For the robot's chainsaw gun, please design the saw blade together with the peg that stands the whole gun in the robot's fist. The gun weighs 20 g, and a child lifts it off and puts it back often, without tools.

Zero is the centre of the fist's hole, at the top of the fist. The hole is 4.7 mm wide and 6.9 mm fore and aft. It goes through the fist's 1.5 mm top and a 1.5 mm shelf, whose underside is 9 mm down; the fist is hollow between and below them, and its front is 6.2 mm ahead of zero. The gun's two shell halves close over the blade from left and right, with 3 mm between their seats. A 5.6 mm screw boss crosses from one to the other, 5.8 mm ahead and 8 mm up. The muzzle ends 39 mm ahead, and its underside is 14 to 20 mm up. The blade should come out below it and reach at least 20 mm further. Make it safe for children of eight; 50,000 a year.

Making blade and peg one piece means the shells need no peg of their own. It is ABS, sprayed silver, and parts along its middle plane, so both faces draw freely.

The blade is a 3 mm plate that fills the gap between the shells. A 5.9 mm hole lets their screw boss through, which locks the blade in. It slopes at 10° under the muzzle and ends about 65 mm ahead of the peg, 25 mm past the gun. Eight blunt teeth, 1.4 mm thick, give it a saw's outline without an edge that cuts. A guide bar with slanted ribs stands up to 1 mm proud on each face.

The peg is 4.4 × 6.6 mm and 9 mm long, 0.15 mm clear on each side, so it drops in under its own weight. Its flat shape keeps the gun pointing forward, and lower edges bevelled on all four sides, 0.6 mm wide and 1 mm high, help a child find the hole. Without a bevel left and right, where the hole is narrowest, the peg would catch on the rim when it is more than 0.15 mm off; with it, the peg may be 0.75 mm off. The bevels end 8 mm down, so the shelf still holds the peg's full width over 0.5 mm.

CAD program (FreeCAD, mm):

```python
"""Saw. The centre of the fist's hole, at the top of the fist, lies at (0, -30.2, 254); y points to the rear, z up."""

import FreeCAD as App
import Part
from FreeCAD import Vector
from math import cos, radians, sin, tan

DRAFT = 1
BOSS = 5.6


def turned(spot, centre, angle):
    u, v, a = spot[0] - centre[0], spot[1] - centre[1], radians(angle)
    return centre[0] + u * cos(a) - v * sin(a), centre[1] + u * sin(a) + v * cos(a)


FIST = (-36.4, -25, 228, 254)
GRIP = (96, -30.2, 237.5)
GRIP_W, GRIP_D, GRIP_L = 4.4, 6.6, 9  # a weapon's peg
SAW_T = 3
GUN_SCREWS = [(-36, 262), (-5, 267), (-42, 279)]
SAW_TIP, SAW_R, SAW_ROOT, SAW_PITCH, SAW_TEETH = (-83, 264), 9, -34, 10, 4


def polar(centre, radius, angle):
    return centre[0] + radius * cos(radians(angle)), centre[1] + radius * sin(radians(angle))


def sketch(level, outline):
    """The outline, a list of (y, z) or (y, z, radius), with its corners rounded."""
    spots, radii = [Vector(level, *corner[:2]) for corner in outline], [(*corner, 0)[2] for corner in outline]
    corners = []
    for k, spot in enumerate(spots):
        if not radii[k]:
            corners.append([spot])
            continue
        into = (spot - spots[k - 1]).normalize()
        out = (spots[(k + 1) % len(spots)] - spot).normalize()
        half = into.getAngle(out) / 2
        reach = radii[k] * tan(half)
        middle = spot + (out - into).normalize() * (radii[k] / cos(half) - radii[k])
        corners.append([spot - into * reach, middle, spot + out * reach])
    edges = []
    for k, corner in enumerate(corners):
        edges.append(Part.LineSegment(corners[k - 1][-1], corner[0]).toShape())
        if len(corner) == 3:
            edges.append(Part.Arc(*corner).toShape())
    return Part.Wire(edges)


def prism(outline, start, end, angle=DRAFT):
    """The counterclockwise outline extruded along x from start to end, narrowing by the draft angle on its way."""
    spots = [Vector(start, *corner) for corner in outline]
    inset = abs(end - start) * tan(radians(angle))
    tips = []
    for k, spot in enumerate(spots):
        into = (spot - spots[k - 1]).normalize()
        out = (spots[(k + 1) % len(spots)] - spot).normalize()
        inward = Vector(1, 0, 0).cross(into + out) * (1 / (1 + into.dot(out)))
        tips.append(spot + inward * inset + Vector(end - start, 0, 0))
    return Part.makeLoft([Part.makePolygon(ring + ring[:1]) for ring in (spots, tips)], True, True)


def slab(outline, start, end):
    """A straight prism along x: a detail too low to need draft."""
    return Part.Face(sketch(start, outline)).extrude(Vector(end - start, 0, 0))


def saw_plate():
    y, z = SAW_TIP
    rise = (SAW_ROOT - y) * tan(radians(SAW_PITCH))
    return [(y - SAW_R, z + SAW_R + 1.5, SAW_R - 0.5), (y - SAW_R - 2, z - SAW_R + 2, SAW_R - 0.5), (SAW_ROOT - 8, z - SAW_R - rise + 1.5), (SAW_ROOT - 8, FIST[3]),
            (SAW_ROOT + 7.5, FIST[3]), (SAW_ROOT + 7.5, z + SAW_R - rise + 3), (SAW_ROOT - 12, z + SAW_R - rise + 2)]


def weapon_peg(top):
    """A flat peg that stands in a fist by the weapon's weight; its lower edges, bevelled on all four sides, lead it in."""
    y0, y1, end, half = GRIP[1] - GRIP_D / 2, GRIP[1] + GRIP_D / 2, top - GRIP_L, GRIP_W / 2
    profile = [(-half - 0.6, top + 2), (-half - 0.6, end + 2), (1.2 - half, end - 1), (half - 1.2, end - 1), (half + 0.6, end + 2), (half + 0.6, top + 2)]
    spots = [Vector(x, y0 - 1, z) for x, z in profile]
    bevels = Part.Face(Part.makePolygon(spots + spots[:1])).extrude(Vector(0, y1 - y0 + 2, 0))  # left and right
    outline = [(y0, top + 1), (y0, end + 1), (y0 + 0.6, end), (y1 - 0.6, end), (y1, end + 1), (y1, top + 1)]
    return [prism(outline, 0, side * half).common(bevels) for side in (1, -1)]


def along(u, v):
    return turned((SAW_TIP[0] + u, SAW_TIP[1] + v), SAW_TIP, -SAW_PITCH)


def tooth(spots):
    return slab(spots, -0.7, 0.7)


t = SAW_T / 2
saw = slab(saw_plate(), -t, t)
teeth = [tooth([along(u, v * (SAW_R - 1)), along(u, v * (SAW_R + 1.9)), along(u + 4, v * (SAW_R + 1.5)), along(u + 6, v * (SAW_R - 1))])
         for v, count in ((-1, SAW_TEETH), (1, 1)) for u in range(0, 10 * count, 10)]
teeth += [tooth([polar(SAW_TIP, r, a + lag) for r, lag in ((SAW_R - 1, 0), (SAW_R + 3.2, 0), (SAW_R + 2.8, 18), (SAW_R - 1, 30))]) for a in (112, 158, 204)]
saw = saw.multiFuse(teeth).removeSplitter()
for side in (1, -1):  # guide bar with its slanted ribs
    bar = slab([(*along(u, v), r) for u, v, r in ((-6, 6, 5.5), (-6, -6, 5.5), (33, -6, 0), (33, 6, 0))], side * t, side * (t + 0.6))
    saw = saw.fuse(bar).removeSplitter()
    ribs = [slab([along(u, 5), along(u + 1, 5), along(u + 7, -5), along(u + 6, -5)], side * t, side * (t + 1)) for u in range(2, 27, 6)]
    saw = saw.multiFuse(ribs).removeSplitter()
saw = saw.cut(Part.makeCylinder((BOSS + 0.3) / 2, 6, Vector(-3, *GUN_SCREWS[0]), Vector(1, 0, 0)))
saw = saw.multiFuse(weapon_peg(FIST[3])).removeSplitter()

result = saw
Part.show(result)
```
